- Shields the front suspension of a robot from stones and ruts, from ahead and below.
- Datum: front axle line, ground level; distances ahead of the axle, in mm.
- Screwed under a flat keel plate, 84 wide, underside at 146.7, from 62 ahead to 62 behind. Four M6 threads, 30 ahead and behind, 22 to each side.
- The body's chin stands behind its top: 152 ahead at a height of 326, sloping to 169 at 382.
- Two stays at ±70 brace it from behind, between heights of 182 and 266.
- Turned front tyres leave 170 free on each side of the middle.
- The lower wishbones pass above it, from 45 ahead to 45 behind. At full droop their undersides come down to a height of 149, at 80 from the middle.
- Ground clearance 120 with the robot 8 lower under full load.
- Loads: the front's weight, 800 N, from below; the full drive thrust, 620 N, against an obstacle ahead.
- Mud, salt, stone chips. 30 a year.

One strip of 5 mm S235, bent three times, makes both shield and skid. Steel dents where plastic would crack, and powder coat over broken edges resists the salt.

It is 160 mm wide, enough to reach past both stays; at full droop the lower wishbones still pass 2 mm above its side edges. Under the keel plate, 800 N from below goes straight into it. But the flat part reaches 38 mm past the plate on each side and 44 ahead, and on a pointed stone at a side edge the same load gives about 96 MPa of the steel's 235. At a rear corner, where it can spread to one side only, it gives about 192. A 3.04 mm sheet would see about 260 and 520 there, and 4 mm still 300 at the corner. With the button heads the lowest point is 138 mm up, or 130 loaded. The keel plate's designer is asked for M6 x 12 screws, since 10 long would leave only 5 mm in its threads.

Ahead, the sheet slopes up to a vertical face 147.5 mm from the axle, then leans forward to follow the chin with a few millimetres between. The slope lets it ride up on low stones.

If 620 N presses midway between the stays, 140 mm apart, the 90 mm tall flat sees about 58 MPa of its 235. A hard blow at speed would bend it. At the top edge, 116 mm above the stays, 620 N gives about 108 MPa and bends the sheet back about 1 mm, clear of the chin. At 3.04 mm it would give about 290 and press the sheet against the chin. The top corners are cut off at a slant.

CAD program (CadQuery, mm):

```python
"""Front guard. The black plate between the front wheels; it runs on under the subframe as a skid.

x points astern, with the front axle at x = -442; z is the height above the ground.
"""

import cadquery as cq

FRONT = -442
SHEET = 5  # 4 would yield on a pointed stone at a rear corner
HEAVY = 6.35
SHEET_R = 6  # inner bend radius
SUBFRAME_Z = 153
GUARD_Z = SUBFRAME_Z - HEAVY - SHEET
GUARD = [(-617, 382), (-587, 270), (-587, 176), (-548, GUARD_Z + SHEET / 2), (FRONT + 45, GUARD_Z + SHEET / 2)]  # the black front plate's middle line, x and z
GUARD_SCREWS = [(FRONT + k * 30, s * 22) for s in (-1, 1) for k in (-1, 1)]
UP = (0, 0, 1)
SIDES = (-1, 1)  # left, right


def bent(points, thickness, radius):
    """The section of a sheet whose middle runs through the points: its corners, and the radius for each."""
    points = [cq.Vector(*p) for p in points]
    ways = [(b - a).normalized() for a, b in zip(points, points[1:])]
    corners, radii = [], []
    for side in SIDES:
        row = []
        for p, a, b in zip(points, [ways[0], *ways], [*ways, ways[-1]]):
            shift = cq.Vector(*UP).cross(a + b) * (side * thickness / 2 / (1 + a.dot(b)))
            row.append((p + shift, a.cross(b).z * side))
        for point, turn in row[::side]:
            corners.append((point.x, point.y))
            radii.append(0 if abs(turn) < 1e-9 else radius if turn > 0 else radius + thickness)
    return corners, radii


corners, radii = bent(GUARD, SHEET, SHEET_R)
guard = cq.Workplane("XZ", origin=(0, 80, 0)).polyline(corners).close().extrude(160)
for (x, z), r in zip(corners, radii):
    if r:
        guard = guard.edges("|Y").edges(cq.selectors.NearestToPointSelector((x, 0, z))).fillet(r)

lean = cq.Vector(GUARD[0][0] - GUARD[1][0], 0, GUARD[0][1] - GUARD[1][1])
top = cq.Plane(origin=(GUARD[0][0], 0, GUARD[0][1]), xDir=(0, 1, 0), normal=cq.Vector(0, 1, 0).cross(lean))
for s in SIDES:
    guard = guard.cut(
        cq.Workplane(top)
        .workplane(offset=-4)
        .polyline([(s * 40, 1), (s * 81, -46), (s * 81, 1)])
        .close()
        .extrude(8)
    )

guard = guard.cut(
    cq.Workplane("XY", origin=(0, 0, GUARD_Z - 1))
    .pushPoints(GUARD_SCREWS)
    .circle(6.6 / 2)
    .extrude(7)
)

result = guard
```
